Please design the sliding catch that holds a pool robot's bottom lid shut. The lid must click in when pushed up, and open with a fingertip from below.

Datum: the axis of a 7 mm boss on the lid, x toward the frame; z 0 is the top of an 11 mm washer screwed to the boss's end, on which the catch hangs. Its bay is 22.6 mm wide, with its roof at z 9.2 and its back wall at x -30. The lid's underside is at z -2.3. The frame's sill begins at x 14.2 with its top at z 2.95; the opening above it is 16 mm wide and ends at z 9.5. Below the sill the frame stands back to x 15.8, from its bottom edge at z -4.8 up to z 0.2; from x 15.6 there, a 45° lead-in runs up to the sill's edge. Travel is 5.5 mm.

The spring is 5.5 mm across, 32 long when free, 0.36 N/mm, and bears on the back wall. Lifted full of water, the lid puts 50 N on each catch. 40,000 a year, in pool water.

It slides wet and ungreased, so acetal, injection moulded.

The nose is 14 mm wide and reaches x 18: it lies 3.8 mm over the sill, and 5.5 mm of travel clears it by 1.7. At 50 N its flat underside bears on the sill with about 1.3 MPa.

Its top is a 55° ramp. It begins at x 14.6, so the frame's bottom edge meets it first and drives the catch back before the flat top can strike the sill. Pushing the lid up drives the catch back against the spring; at a friction of 0.3 on ramp, washer and roof that takes about 11 N, rising to about 15 as the spring shortens, plus any drag at the bay's sides. The push lands 9 to 12 mm ahead of where the washer carries the body, so it tips the tail up against the bay's roof; that drag is in the sum. The catch would jam at a friction near 0.4, which wet acetal normally stays below. A small bevel under the tip lifts the nose onto the sill.

A slot, 12.6 x 7.5 mm, runs round the boss and stops the travel both ways. The spring lies in a channel in the tail, 23 mm long when shut: 3.2 N, rising to 5.2 when open. Four ribs underneath give a finger its grip and stay above the lid's underside.

CAD program (build123d, mm):

```python
"""Latch. Slides along x round the lid's boss, whose washer carries it close behind the nose; the spring lies in a channel of its tail.
The boss's axis is at x 133 here, and the washer's top at z 18.8."""

import math
from build123d import *

draft = 1
latch_boss_x, latch_travel, latch_w, latch_z, latch_nose = 133, 5.5, 22, (19, 28), (151, 14, 22)
latch_tail_x, latch_front_x, latch_ramp, latch_bevel = 109.5, 142.6, 3.4, (1, 0.4)
spring_l = 23


def slope(degrees):
    return math.tan(math.radians(degrees))


def outline(*points):
    """A face through the corners (x, y); a third number rounds that corner."""
    face = Face(Wire.make_polygon([p[:2] for p in points]))
    for x, y, r in (p for p in points if len(p) == 3 and p[2] > 0):
        face = face.fillet_2d(r, [face.vertices().sort_by_distance((x, y, 0))[0]])
    return face


def rect(w, l, r=0):
    return outline(*[(sx * w / 2, sy * l / 2, r) for sx, sy in ((1, 1), (-1, 1), (-1, -1), (1, -1))])


def between(*faces):
    return Solid.make_loft([f.outer_wire() for f in faces], ruled=True)


def slab(w, l, start, end, r=0, taper=0, at=(0, 0), plane=Plane.XY):
    """A block, w x l at start, that narrows by its taper toward end."""
    step = abs(end - start) * slope(taper)
    far = rect(w - 2 * step, l - 2 * step, r and max(r - step, 0.3))
    return between(plane * Pos(*at, start) * rect(w, l, r), plane * Pos(*at, end) * far)


spring_x = latch_tail_x - latch_travel - 1

nose_x, nose_w, nose_z = latch_nose
low, high, front = latch_z[0], latch_z[1] - 0.2, latch_front_x
with BuildPart() as latch:
    add(slab(front + 2.6 - latch_tail_x, latch_w, low, high, 2, draft, ((front + 2.6 + latch_tail_x) / 2, 0)))
    with BuildSketch(Plane.XZ):  # the ramp on top lets the lid snap in, and the bevel under the tip lifts the nose onto its sill
        add(outline((front + 1, nose_z), (nose_x - latch_bevel[0], nose_z), (nose_x, nose_z + latch_bevel[1]), (nose_x, nose_z + 1), (nose_x - latch_ramp, high), (front + 1, high)))
    extrude(amount=nose_w / 2, both=True)
    pockets = [(a, b, 7.7, 0) for a, b in ((spring_x, spring_x + spring_l), (latch_boss_x - 3.6, front))] + [(latch_tail_x + 2.9, front, 3.2, y) for y in (-7.3, 7.3)]
    add([slab(b - a, w, low + 2.2, high + 1, 1, -0.5, ((a + b) / 2, y)) for a, b, w, y in pockets], mode=Mode.SUBTRACT)
    with BuildSketch(Plane.XY.offset(low)):
        with Locations((latch_boss_x + latch_travel / 2, 0)):
            SlotOverall(latch_travel + 7.1, 7.5)
    extrude(amount=3, mode=Mode.SUBTRACT)
    add([slab(8, 3, nose_z + 2.4, high + 1, 0, -draft, (front + 6.2, y)) for y in (-2.8, 2.8)], mode=Mode.SUBTRACT)
    add([slab(1.8, latch_w - 4, low + 0.5, low - 1.8, 0, 8, (latch_tail_x + 2.5 + 4 * k, 0)) for k in range(4)])  # grip

result = latch.part
```
